- Joins the mast of a small stacker crane to the trolley that carries it.
- Datum: middle of the mast's front face, on the trolley's top; x runs forward along the travel.
- Mast: 6061 box, 120 wide, 100 deep (x -100 to 0), wall 10, nearly 3 m tall. It is anodised together with this part.
- Trolley: 20 mm aluminium plate from x -100 to 240, 364 wide.
- The lift drive begins 32 above the trolley, beside the mast.
- The mast's top is guided across the travel but not along it.
- Worst load, estimated: a hard stop at 6 m/s² with 50 kg at 2.6 m and 43 kg at 1.5 m height, about 1200 N m along the travel.
- The mast, with its arm built up, is lowered onto the trolley and fixed there.
- Yearly need: 24.

A hard stop tries to tip the mast along its travel, so the screws need a long lever in that direction. Four M10 sit at x -90 and 25, outside the box where a key can reach them. Tipping forward, the rear pair pulls with 1200 N m / 0.135 m, or 4.4 kN a screw; tipping back, the front pair takes 4.8 kN.

The rear screws are 30 mm out from the mast's wall. There 4.4 kN x 30 mm bends about 52 x 15 mm of plate to 68 MPa, which 6061 still bears beside a weld. At 10 mm thickness it would be about 150, which is too much. With the 10 mm screw heads the foot is 25 mm high and passes under the lift drive.

It is milled from 6061 plate, so it can be welded to the mast. The 12 mm behind the box gives the weld a ledge. The 50 mm hole lets the anodising bath drain from the tube.

The part in CadQuery (millimetres):

```python
"""Mast foot."""

import cadquery as cq

CLEARANCE = {3: 3.4, 4: 4.5, 5: 5.5, 6: 6.6, 8: 9, 10: 11, 12: 13.5}

MAST_D = 100
FOOT_T = 15

result = (
    cq.Workplane("XY")
    .moveTo((45 - MAST_D - 12) / 2, 0)
    .rect(45 + MAST_D + 12, 220)
    .extrude(FOOT_T)
    .edges("|Z")
    .fillet(10)
)

bore = cq.Workplane("XY").moveTo(-MAST_D / 2, 0).circle(50 / 2).extrude(FOOT_T)
screw_holes = (
    cq.Workplane("XY")
    .pushPoints([(x, y) for x in (-90, 25) for y in (-90, 90)])
    .circle(CLEARANCE[10] / 2)
    .extrude(FOOT_T)
)

result = result.cut(bore).cut(screw_holes)
```
